We need the underside skin of a benchtop instrument with mains inside, so it must be flame-rated. Datum: x from the centreline, y forward from the instrument's rear face, z up from the bench, in mm.

The steel floor above has its underside at z = 20, with M4 threads at (±88, 53) and (±88, 423) for four rubber feet, 22 across and 17 high. Each foot passes 46 N. The floor's air windows, eight of 30 × 22, lie at x = ±17 and ±51, y = 418 and 444; cooling air enters through them and past the floor's front edge at y = 463.

The outer skin is set: a belly of radius 3,000, lowest at z = 9, and a chin of radius 1,400 through y = 553, z = 90, leaning 27° forward as it rises. Belly and chin meet in a round of 22, belly and rear face in one of 8. At z = 9 the side panels end 123.7 from the centreline at y = 0 and 104.7 at y = 548; their edges lean in 0.8° as they rise. The front frame's seam is at z = 93, the rear panel's edge at z = 22. Seams are 0.4 wide. 3,000 a year.

The skin is a shallow shell whose belly and chin each curve one way and meet in a double-curved round, so it is injection moulded in PC-ABS V0 with 3 mm walls and pulled straight down. The side edges have 0.8° of draft. A plumb back lip would have none for 4.6 mm, so both its faces lean 1° to the rear as they rise. This sets the lip's foot 0.08 mm forward; its top edge stays flush with the rear panel.

The feet are 17 mm high and the steel floor starts at 20 mm, which leaves exactly one wall between them. Four cups therefore rise round the feet, and the foot screws clamp the cover to the floor; it needs no fixings of its own. The cups are about 23 mm at the mouth and drafted 2°.

Air enters through 28 slots of 5 × 42 mm, in two rows centred at y = 420 and 468. They open about 5,800 mm² and lie under the floor's windows and its front edge.

The part in CadQuery (millimetres):

```python
"""Bottom cover. Here y runs to the rear, and the rear face is at y = 548: y is 548 less the brief's y. z is the brief's."""

from math import cos, radians, sin
import cadquery as cq

REAR, WALL, GAP = 548, 3, 0.4
TOP = 254
BELLY, BELLY_R, CHIN_R = 9, 3000, 1400
CHIN_TILT = 27
CHIN = cq.Plane(
    origin=(0, -5, 90),
    xDir=(1, 0, 0),
    normal=(0, -sin(radians(CHIN_TILT)), cos(radians(CHIN_TILT))),
)
CHIN_Z = 93
PAN_FRONT, PAN_REAR = 104, 123  # half widths of the bottom cover
FEET = [(x, y) for x in (-88, 88) for y in (125, 495)]
FOOT_D, FOOT_H = 22, 17
PANEL_Z = 22
LIP_DRAFT = 1  # degrees, on both faces of the back lip
VENT_PITCH = 10
FLOOR_Z = 20


def clearance(d):
    return {3: 3.4, 4: 4.5, 5: 5.5}[d]


def hull(inset=0):
    """Belly, chin and back of the instrument, or a skin so far inside them."""
    belly = (
        cq.Workplane("XZ", origin=(0, REAR / 2, BELLY + BELLY_R))
        .circle(BELLY_R - inset)
        .extrude(450, both=True)
    )
    chin = (
        cq.Workplane(CHIN)
        .center(0, CHIN_R)
        .circle(CHIN_R - inset)
        .extrude(1000, both=True)
    )
    lean = sin(radians(LIP_DRAFT)) / cos(radians(LIP_DRAFT))
    back = lambda z: REAR - inset + (z - PANEL_Z + GAP) * lean  # flush at the lip's top edge
    return (
        cq.Workplane("YZ", origin=(-150, 0, 0))
        .polyline([(-100, 0), (back(0), 0), (back(TOP / 2), TOP / 2), (-100, TOP / 2)])
        .close()
        .extrude(300)
        .intersect(belly)
        .intersect(chin)
        .edges(cq.selectors.NearestToPointSelector((0, 38, BELLY + inset)))
        .fillet(22 - inset)
        .edges(cq.selectors.NearestToPointSelector((0, REAR - inset, BELLY + inset)))
        .fillet(8 - inset)
    )


def bottom_zone():
    """What the bottom cover takes of belly, chin and back."""
    edge = lambda y: PAN_FRONT + (PAN_REAR - PAN_FRONT) * y / REAR + 1
    back_panel = (
        cq.Workplane("YZ")
        .polyline([(300, PANEL_Z), (700, PANEL_Z), (700, TOP), (290, TOP)])
        .close()
        .offset2D(GAP, "intersection")
        .extrude(250, both=True)
    )
    return (
        cq.Workplane("XY", origin=(0, 0, -40))
        .polyline([(-edge(-90), -90), (edge(-90), -90), (edge(650), 650), (-edge(650), 650)])
        .close()
        .extrude(40 + CHIN_Z - GAP / 2, taper=0.8)
        .cut(back_panel)
    )


def bottom_form(inset):
    """The hull with a cup for each foot."""
    cups = (
        cq.Workplane("XY")
        .pushPoints(FEET)
        .circle((FOOT_D + 2 + 2 * inset) / 2)
        .extrude(FOOT_H + inset, taper=2)
    )
    return hull(inset).cut(cups)


screw_holes = cq.Workplane("XY").pushPoints(FEET).circle(clearance(4) / 2).extrude(FLOOR_Z)

# air inlet
vents = (
    cq.Workplane("XY", origin=(0, 104, 0))
    .rarray(VENT_PITCH, 48, 14, 2)
    .rect(5, 42)
    .extrude(FLOOR_Z)
    .edges("|Z")
    .fillet(2)
)

result = (
    bottom_form(0)
    .intersect(bottom_zone())
    .cut(bottom_form(WALL))
    .cut(screw_holes)
    .cut(vents)
)
```
